Inside a motor's metal terminal box, this part holds three live studs where the supply wires meet the motor leads.

- Two 9 mm posts, tapped M4, stand at y = ±24 mm. Datum: midway between their tops, y up.
- Studs: brass M4 × 12 hexagon screws, heads 7 mm across flats and 2.8 mm high, at x = -16, 0 and 16, y = 5 mm.
- Each stud takes a nut, two 0.8 mm ring terminals, a 0.9 mm spring washer and a second nut. Nuts are 3.2 mm high and 8.1 mm across corners.
- Wires arrive from below. Terminals must not turn as nuts are tightened.
- 460 V, 0.3 A. Keep 9.5 mm of air and creepage between phases.
- Room: 51 mm wide up to y = 20 mm, then 30 mm wide to y = 30.5 mm; 31 mm high.
- The box gets warm.
- Quantity: 6,000 a year.

Neighbouring nuts are only 16 - 8.1 = 7.9 mm apart, short of the 9.5 mm asked for, so walls have to stand between the studs. They are 4 mm thick at the top and rise 15 mm from the bay floors, 5.5 mm past the stud ends. The way over a wall is then more than 16 mm.

Each stud sits in a 12 mm bay, open downward for the wires, whose sides stop a turning terminal.

I chose phenolic, pressed from powder in a heated mould. It insulates and doesn't soften under a tight nut in a warm box. The stud heads are moulded in, so their hexagons can't turn. There is 2.5 mm over each head to take the pull and 2.7 mm under it as insulation.

A foot 13 mm wide and 6 mm thick reaches both posts, with 4.5 mm holes for the M4 screws.

The model, in build123d:

```python
"""Terminal board."""

from math import radians, tan
from build123d import *

UP = (Align.CENTER, Align.CENTER, Align.MIN)
DOWN = (Align.CENTER, Align.CENTER, Align.MAX)
CLEAR = {4: 4.5, 5: 5.5, 6: 6.6}
BOARD_W = 13
BOARD_L = 60
BOARD_T = 6
BLOCK_Y, BLOCK_W, BLOCK_L, BLOCK_T = 2.5, 50, 25, 8
BAY_W, BARRIER_H, BOARD_DRAFT = 12, 23, 1  # barriers stop the lugs and give 9.5 mm or more of air and creepage
BOARD_SCREWS = [(0, -24), (0, 24)]
STUD_Y = 5
STUD_PITCH = 16
STUD_SEAT = 5.5
STUDS = [(k * STUD_PITCH, STUD_Y) for k in (-1, 0, 1)]  # U V W; the star point is spliced in the winding
NUT = {4: (7, 3.2), 6: (10, 5.2)}  # ISO 4032


def lean(length, angle):
    return length * tan(radians(angle))


STUD_PLACES = [Location((x, y, STUD_SEAT), (180, 0, 0)) for x, y in STUDS]


def board_outside():
    """A block on a narrow foot, with a bay for each stud that is open toward the wires."""
    with BuildPart() as board:
        with BuildSketch():
            with Locations((0, BLOCK_Y)):
                RectangleRounded(BLOCK_W, BLOCK_L, 1.5)
        extrude(amount=BARRIER_H, taper=BOARD_DRAFT)
        with BuildSketch():
            RectangleRounded(BOARD_W, BOARD_L, 5)
        extrude(amount=BOARD_T, taper=BOARD_DRAFT)
        with BuildSketch(Plane.XY.offset(BARRIER_H)):
            with Locations(*[(x, y - BLOCK_L / 2) for x, y in STUDS]):
                SlotCenterToCenter(BLOCK_L, BAY_W, rotation=90)
        extrude(amount=BLOCK_T - BARRIER_H, taper=BOARD_DRAFT, mode=Mode.SUBTRACT)
    return board.part


def board_pins():
    with BuildPart() as pins:
        with Locations(*BOARD_SCREWS):
            Cone(CLEAR[4] / 2 + lean(BOARD_T, BOARD_DRAFT), CLEAR[4] / 2, BOARD_T, align=UP)
    return pins.part


def hexagon(d, height):
    with BuildPart() as part:
        with BuildSketch():
            RegularPolygon(NUT[d][0] / 2, 6, major_radius=False)
        extrude(amount=height)
    return part.part


def make_stud():
    with BuildPart() as stud:
        add(hexagon(4, 2.8))
        Cylinder(4 / 2, 12, align=DOWN)
    return stud.part


with BuildPart() as board:
    add(board_outside())
    add([board_pins(), *[place * make_stud() for place in STUD_PLACES]], mode=Mode.SUBTRACT)

result = board.part
```
